When a hoist's rope goes slack, a loose roller beside the drum keeps the turns in their groove; it stands only 0.5 mm off the rope. Design the axle it turns on. The roller is 72 mm long with a 12.2 mm bore. Only one side plate can hold the axle: from that plate's inner face the roller lies between 54 and 126 mm out. The plate has a round seat, 12.1 mm across and 6 mm deep, with an M6 countersunk screw through it from outside. Slack rope pulls with less than 12 N. The roller must not wander along the axle, and the place is dry and hard to reach for oiling.

The axle is a cantilever, so its stiffness has to protect the 0.5 mm gap. At 12 mm diameter, 12 N at the roller's far end bends it by 12 × 126³ / (3 × 193,000 × 1,018) = 0.04 mm.

Bright stainless 303 bar already has the right diameter and needs no coating under the roller. It is cut to 136 mm: 6 mm in the seat, and 4 mm past the roller. An M6 thread, 12 mm deep, lets the plate's screw pull the end face against the floor of the seat, which sets the axle square.

Two grooves, 8 mm at the root and 1.05 mm wide, take E-clips on either side of the roller. They leave it 0.2 mm of play at each end, so it turns freely but stays over the rope. Both ends are chamfered for fitting.

The model, in build123d:

```python
"""Drum roller axle, along z: the side plate's inner face lies at z = 264, and the roller from z = 210 down to 138."""

import math
from build123d import *

BASE_HALF = 264
DRUM_ROLLER_Y = (138, 210)
DRUM_ROLLER_AXLE_D = 12
DRUM_ROLLER_SEAT = (12.1, 6)
PITCH = {3: 0.5, 4: 0.7, 5: 0.8, 6: 1, 8: 1.25, 10: 1.5, 12: 1.75, 16: 2, 20: 1}  # M20 is the fine thread of bearing nuts
CLIP_GROOVE_D, CLIP_GROOVE_W = 8, 1.05  # DIN 6799 size 8


def outline(corners, plane=Plane.XY, bevel=False):
    """A face through corners (u, v); a third number rounds the corner, or chamfers it."""
    points, runs = [Vector(*c[:2]) for c in corners], []
    for k, corner in enumerate(corners):
        p = points[k]
        back, ahead = (points[k - 1] - p).normalized(), (points[(k + 1) % len(points)] - p).normalized()
        size, half = corner[2] if len(corner) > 2 else 0, math.radians(back.get_angle(ahead)) / 2
        leg = size if bevel or not size else size / math.tan(half)
        crown = p + (back + ahead).normalized() * (size / math.sin(half) - size) if size and not bevel else None
        runs.append((p + back * leg, crown, p + ahead * leg))
    edges = []
    for k, (start, crown, end) in enumerate(runs):
        if (start - runs[k - 1][2]).length > 1e-6:
            edges.append(Edge.make_line(runs[k - 1][2], start))
        if (end - start).length > 1e-6:
            edges.append(Edge.make_line(start, end) if crown is None else Edge.make_three_point_arc(start, crown, end))
    return upright(Face(Wire(edges)), plane)


def upright(face, plane):
    return (face if face.normal_at().Z > 0 else -face).moved(plane.location)


def section(*corners):
    """Half the section (r, z) of a round piece; a third number chamfers the corner."""
    return outline(corners, Plane.XZ, bevel=True)


def bore(places, *steps, lead=0, point=False):
    """Holes that go down from places in steps (diameter, depth), with a lead-in chamfer, and a drill's point if blind."""
    rim, depth = [(0, 0)] + [(steps[0][0] / 2 + lead, 0)] * bool(lead), lead
    for d, down in steps:
        rim += [(d / 2, -depth), (d / 2, -down)]
        depth = down
    rim.append((0, -depth - point * steps[-1][0] / 2 * math.tan(math.radians(20))))
    with Locations(*places):
        add(Solid.revolve(section(*rim), 360, Axis.Z), mode=Mode.SUBTRACT)


def tapped(places, m, depth, through=False):
    if through:
        return bore(places, (m, depth))
    bore(places, (m, depth), (round(m - PITCH[m] + 0.01, 1), depth + 3 * PITCH[m]), point=True)


def drum_roller_grooves():
    """Where the grooves for the roller's E-clips start."""
    return DRUM_ROLLER_Y[0] - 0.2 - CLIP_GROOVE_W, DRUM_ROLLER_Y[1] + 0.2


r, start, end = DRUM_ROLLER_AXLE_D / 2, DRUM_ROLLER_Y[0] - 4, BASE_HALF + DRUM_ROLLER_SEAT[1]
with BuildPart() as axle:
    revolve(section((0, start), (r, start, 0.5), (r, end, 0.5), (0, end)), Axis.Z)
    tapped([Pos(0, 0, end)], 6, 12)
    for z in drum_roller_grooves():
        revolve(section((CLIP_GROOVE_D / 2, z), (r + 1, z), (r + 1, z + CLIP_GROOVE_W), (CLIP_GROOVE_D / 2, z + CLIP_GROOVE_W)), Axis.Z, mode=Mode.SUBTRACT)

result = axle.part
```
